Distances are from the car's middle plane outward.
- Carries and drives one wheel of a 1.5 kg toy car.
- Two plain bushes, bore 5.12 mm: 27.35 to 31.85 mm and 44.15 to 48.65 mm.
- Gear between them, 32 to 44 mm, bore 4.92 mm, pressed on; 0.2 N m at stall.
- Hull wall at about 54 mm, with a 6.2 mm hole. The hull is split at the axle's height, so the axle is laid in with its bushes and gear on.
- Wheel socket: hexagonal, from 68 mm (mouth) to 80 mm (floor), 6.3 mm across flats at its mouth and 6.1 mm at its floor. An M2.5 screw comes through the floor and reaches 6 mm further in.
- The wheel's load acts at 82 mm. Driving: 4 N. Worst fall, 0.85 m on one wheel: 12.5 J, over 1,200 N if about 10 mm gives.
- Damp at times.
- 240,000 a year.

A 5 mm shank and a 6 mm hexagon suit cold heading: the hexagon is upset from wire and almost nothing is cut away. The hexagon is 12 mm long to fill the socket, and a 2 mm cone leads into the shank without a sharp corner. The shank runs 41.5 mm inward, through both bushes, and is knurled under the gear to carry the torque. The outer bush can't pass the hexagon and has to slide on over the knurl, so the plated knurl may add at most 0.08 mm to the shank's diameter. The outer end is drilled 9 mm deep and threaded M2.5 for 7.5 mm.

Bending is worst at the outer bush, 82 - 48.65 = 33.4 mm from the load. The shank there has a section modulus of 12.3 mm³. Boron steel, quenched and tempered to about 34 HRC, yields near 950 MPa, so the axle bends at about 350 N. Driving loads are far below that, but the fall on one wheel, at 1,250 N, is not met. A harder steel doesn't cure it: at 5 mm it would have to yield at 1,250 x 33.4 / 12.3 = 3,400 MPa. The fall needs 1,250 x 33.4 / 950 = 44 mm³, or 7.7 mm of shank, which the brief's outer bush, gear and hull don't admit. The model below keeps the 5 mm shank that fits them.

No cure lies within those bores, so the choice is the lead engineer's. To meet the fall, axle, outer bush, seat, gear and hull must be redrawn together before the axle is made. The shank must then be 8 mm thick from the hexagon in to 32 mm, which adds 8 g. Its 50.3 mm³ would bend at about 1,430 N. That meets the fall if about 10 mm gives at an even force; if less than 12.5 J / 1,430 N = 8.7 mm gives, the axle still bends.

At 32 mm that shank is turned down to 5 mm, and this shoulder runs against the inner bush. Bending there needs only 44 x (32 - 27.35) / (48.65 - 27.35) = 9.6 mm³ of the 12.3 mm³ that 5 mm has, so the inner bush can stay. The hexagon starts only 14 mm from the load, needs 1,250 x 14 / 950 = 18.4 mm³ and has 22.5 mm³ at 6 mm, so it can stay too, but it is then pressed down from 8 mm wire instead of upset.

For that shank the outer bush needs a bore of 8.12 mm, 11 mm outside and 12.6 mm over its flange, with a seat to match, and the hull a 9.2 mm hole. The bush then slides on over the hexagon, which is 6.9 mm across its corners. The gear needs a bore of 7.92 mm, and the recess in its face must start 5.7 mm from the centre to leave a wall around that bore. The gear must also lose its sleeve, from 32 to 39.5 mm: the next gear's teeth pass 4.55 mm from the axle's centre, which clears a bare 8 mm shank but leaves no room for a sleeve. The knurl then grips only the toothed 4.5 mm, with 0.2 N m / 4 mm = 50 N at stall.

Zinc plating keeps off rust.

CAD program (CadQuery, mm):

```python
"""Axle. The head stands on z = 0, which lies 68 mm from the car's middle plane; z points outward. The knurl under the gear is not drawn."""

import math
import cadquery as cq

WALL = 2.0
WHEEL_Y = 82
AXLE_D, AXLE_HEX, AXLE_HEAD, AXLE_END, AXLE_SCREW, AXLE_THREAD, AXLE_DRILL = 5, 6, 12, 26.5, 2.5, 7.5, (2.05, 9)

AXLE_SHANK = WHEEL_Y - WALL - AXLE_HEAD - AXLE_END

shank = (
    cq.Workplane("XZ")
    .polyline([
        (0, 0),
        (AXLE_HEX / 2 - 0.1, 0),
        (AXLE_D / 2, -2),
        (AXLE_D / 2, 0.4 - AXLE_SHANK),
        (AXLE_D / 2 - 0.4, -AXLE_SHANK),
        (0, -AXLE_SHANK),
    ])
    .close()
    .revolve(360, (0, 0), (0, 1))
)

axle = (
    cq.Workplane("XY")
    .polygon(6, 2 * AXLE_HEX / math.sqrt(3))
    .extrude(AXLE_HEAD)
    .union(shank)
    .faces(">Z")
    .workplane(origin=(0, 0, AXLE_HEAD))
    .cboreHole(AXLE_DRILL[0], AXLE_SCREW, AXLE_THREAD, AXLE_DRILL[1])
)

result = axle
```
